Plastic nests support a car trim in an assembly press. Four kinds of nest have to stand 55 mm above the fixture plate, and one part should suit them all.

Positions run along the nest, from its middle:

- Nests: 40 mm thick, with feet 120 to 165 mm long. Each is held by two M8 screws from above, at -44 and 0, at 0 and 44, or at -44 and 44 mm, depending on the kind.
- Fixture plate: 15 mm, with M8 threads under those screws. Two 6 mm pins stand 10 mm proud: a round one at -22 mm, and at 22 mm a diamond pin, relieved along the nest.
- Nest underside: two pin holes of 6.02 mm at -22 and 22 mm.
- A nest must return to its place after removal.
- Load: normally a few hundred newtons down; 13.4 kN if the press is set wrongly.
- Twenty a year.

One block for four nests means three screw holes, at -44, 0 and 44 mm. Every nest finds its two among them. They are 9 mm clear holes, so the nest's own long screws clamp nest and riser to the plate together.

For position, the bottom has two reamed holes of 6.02 mm that slip over the plate's pins. The top has two of 5.98 mm, into which a like pair of pins for the nest is pressed, round at -22 mm and diamond at 22 mm. All four holes are 13 mm deep and at 22 mm from the middle, between the screws. The round pin places the piece and the diamond pin only keeps it from turning, so a small error in the holes' spacing does not jam it.

The block is 120 x 40 x 55 mm: as long as the shortest foot, and as thick as the nests. Wrongly set, the press puts 13,400 N on about 4,550 mm², or 3 MPa. Aluminium 6061-T6 flat bar takes that easily and keeps the fixture light. It is sawn, milled flat and parallel on top and bottom to 55 mm, drilled and reamed.

CAD program (FreeCAD, mm):

```python
"""Nest riser."""

import FreeCAD as App
import Part
from FreeCAD import Vector

UP = Vector(0, 0, 1)
DOWN = Vector(0, 0, -1)
CLEAR = {3: 3.4, 4: 4.5, 5: 5.5, 6: 6.6, 8: 9, 10: 11, 12: 13.5, 16: 17.5}
DOWEL_L, DOWEL_FIT = {3: 12, 6: 20, 12: 40}, 0.02  # ISO 2338: reamed so much under where it is pressed, and over where it slips
NEST_RISER = (120, 40, 55)
NEST_SCREW = 44
NEST_DOWEL = 22


class Holes:
    """Like holes: diameter, the way they run in, their mouths and their depth."""

    def __init__(self, d, along, at, depth):
        self.d = d
        self.along = along
        self.at = at
        self.depth = depth


def clear(size, along, at, depth):
    return Holes(CLEAR[size], along, at, depth)


def doweled(size, along, at, pressed=False):
    d = round(size - DOWEL_FIT if pressed else size + DOWEL_FIT, 2)
    return Holes(d, along, at, (DOWEL_L[size] + size) / 2)


def both(*sizes):
    """Each size to either side of the middle."""
    return sorted({side * size for size in sizes for side in (-1, 1)})


def drill(shape, *tables):
    tools = [
        Part.makeCylinder(holes.d / 2, holes.depth, point, holes.along)
        for holes in tables
        for point in holes.at
    ]
    return shape.cut(tools)


def flat_bar(size, *holes):
    length, width, height = size
    bar = Part.makeBox(length, width, height, Vector(-length / 2, -width / 2, 0))
    return drill(bar, *holes)


NEST_DOWELS = doweled(6, UP, [Vector(x, 0, 0) for x in both(NEST_DOWEL)])
RISER_DOWELS = doweled(6, DOWN, [Vector(x, 0, NEST_RISER[2]) for x in both(NEST_DOWEL)], pressed=True)
NEST_RISER_HOLES = [
    clear(8, UP, [Vector(x, 0, 0) for x in both(0, NEST_SCREW)], NEST_RISER[2]),
    NEST_DOWELS,
    RISER_DOWELS,
]

result = flat_bar(NEST_RISER, *NEST_RISER_HOLES)
Part.show(result)
```
